An underwater thruster needs its shaft seals changed on a bench with hand tools. This part holds seals and bearings and screws into the thruster's nose. z runs inward from the nozzle's exit.

- Shaft: 8 mm. The propeller's hub ends at z 42.
- Seals: two, 14 × 4 mm, from z 57 to 67 with a spacer between.
- Backing ring: 18.8 mm across, z 67 to 70.5.
- Bearings: two, 19 mm across and 6 mm wide, from z 70.5 to 91.5 with a spacer between their outer rings, ending on the nose's shoulder. Their outer rings must be clamped.
- Nose: front face at z 74, 35 mm bore to z 79.5, M34 × 1 thread to z 86, then 33 mm bore.
- Nozzle hub around it: 22 mm bore at z 60 to 62, widening to 39 mm at z 70.
- 30 bar outside, fresh and sea water.
- 160 a year.

Seals last longer when the shaft runs true in them, so their 14 mm seat and the bearings' 19 mm seat are bored in one chucking, with the register and thread. The material is 6061, turned and anodised.

Screwed home, the step at z 67 presses backing ring and bearings against the nose. So that it can clamp them, the collar stops 0.5 mm short of the nose's face and the tail 0.5 mm short of its shoulder. A gap of 0.2 mm is too little: each bearing may be 0.12 mm under its nominal width, so the two can be 0.24 mm short, and the collar then lands first and leaves the outer rings loose. With its rear face at z 73.5, the collar still has 0.26 mm to spare over the shortest bearings.

Outside, a cone grows from 14 mm at the tip to 37 mm at the collar and follows the nozzle's hub. At the outer seal it leaves 2.1 mm of wall. A groove with a 32.6 mm floor squeezes a 1.5 mm O-ring by 20% in the 35 mm bore.

Two 3 mm holes near the tip take a pin spanner. The 8.6 mm front bore clears the shaft.

CAD program (build123d, mm):

```python
"""Seal cartridge. Seals and bearings sit in one bore. Screwed home, it clamps the outer rings against the nose."""

import math
from build123d import *

DRILL_POINT = 0.3  # length of a drill's point for each mm of its diameter
SEAL_D, SEAL_W, SEAL_Z, BEARING_D, BEARING_W, BEARING_Z = 14, 4, (57, 63), 19, 6, (70.5, 85.5)  # two seals with grease between them, and two 698 bearings
BACKING_Z = SEAL_Z[1] + SEAL_W
SHOULDER_Z = BEARING_Z[1] + BEARING_W
CARTRIDGE_OUT = [(14, 45, 0.5), (20, 62), (37, 71), (38.4, 71), (38.4, 73.5), (34.9, 73.5), (34.9, 75.3), (32.6, 75.3), (32.6, 77.3), (34.9, 77.3), (34.9, 78.3),
                 (32.6, 78.3), (32.6, 80.3), (34, 80.3), (34, 85, 0.7), (25, 85), (25, SHOULDER_Z - 0.5, 0.5)]  # collar and tail both stop 0.5 short of the nose
CARTRIDGE_IN = [(8.6, 45), (8.6, SEAL_Z[0]), (SEAL_D, SEAL_Z[0]), (SEAL_D, BACKING_Z, 0.4), (BEARING_D, BACKING_Z), (BEARING_D, SHOULDER_Z - 0.5, 0.4)]
SPANNER_Z = 51.5
SPANNER_R = 8.2
SPANNER_D = 3
SPANNER_DEEP = 2


def polar(radius, angle):
    return radius * math.cos(math.radians(angle)), radius * math.sin(math.radians(angle))


def outline(corners, plane=Plane.XY):
    """A face from its corners (x, y) or (x, y, radius)."""
    with BuildSketch() as sketch:
        Polygon(*[c[:2] for c in corners], align=None)
        for x, y, *radius in corners:
            if radius:
                fillet(sketch.vertices().sort_by_distance((x, y, 0))[0], radius[0])
    face = sketch.face()
    return plane * (face if face.normal_at().Z > 0 else -face)


def contours(outside, inside=None):
    """The outer and inner contour of a turned piece as (radius, z), with their chamfers drawn out."""
    inside = inside or [(0, outside[0][1]), (0, outside[-1][1])]
    ring = [*outside, *inside[::-1]]
    spots = [Vector(p[0] / 2, p[1]) for p in ring]
    drawn = [[spot + (spots[(k + step) % len(ring)] - spot).normalized() * p[2] for step in (-1, 1)] if len(p) > 2 else [spot] for k, (p, spot) in enumerate(zip(ring, spots))]
    flat = lambda corners: [(v.X, v.Y) for corner in corners for v in corner]
    return flat(drawn[:len(outside)]), flat(drawn[len(outside):])[::-1]


def section(outside, inside=None):
    outer, inner = contours(outside, inside)
    return outline(outer + inner[::-1], Plane.XZ)


def drilled(d, depth):
    """The room of a blind hole that runs down from z = 0."""
    with BuildPart() as hole:
        revolve(outline([(0, 3), (d / 2, 3), (d / 2, -depth), (0, -depth - DRILL_POINT * d)], Plane.XZ), Axis.Z)
    return hole.part


def radial(radius, angle, z):
    """A place on a cylinder about z, whose own z points outward and whose own x lies along the axis."""
    return Location(Plane((*polar(radius, angle), z), x_dir=(0, 0, 1), z_dir=(*polar(1, angle), 0)))


CARTRIDGE_SPANNER = [radial(SPANNER_R, angle, SPANNER_Z) for angle in (90, 270)]

with BuildPart() as cartridge:
    revolve(section(CARTRIDGE_OUT, CARTRIDGE_IN), Axis.Z)
    with Locations(*CARTRIDGE_SPANNER):
        add(drilled(SPANNER_D, SPANNER_DEEP), mode=Mode.SUBTRACT)

result = cartridge.part
```
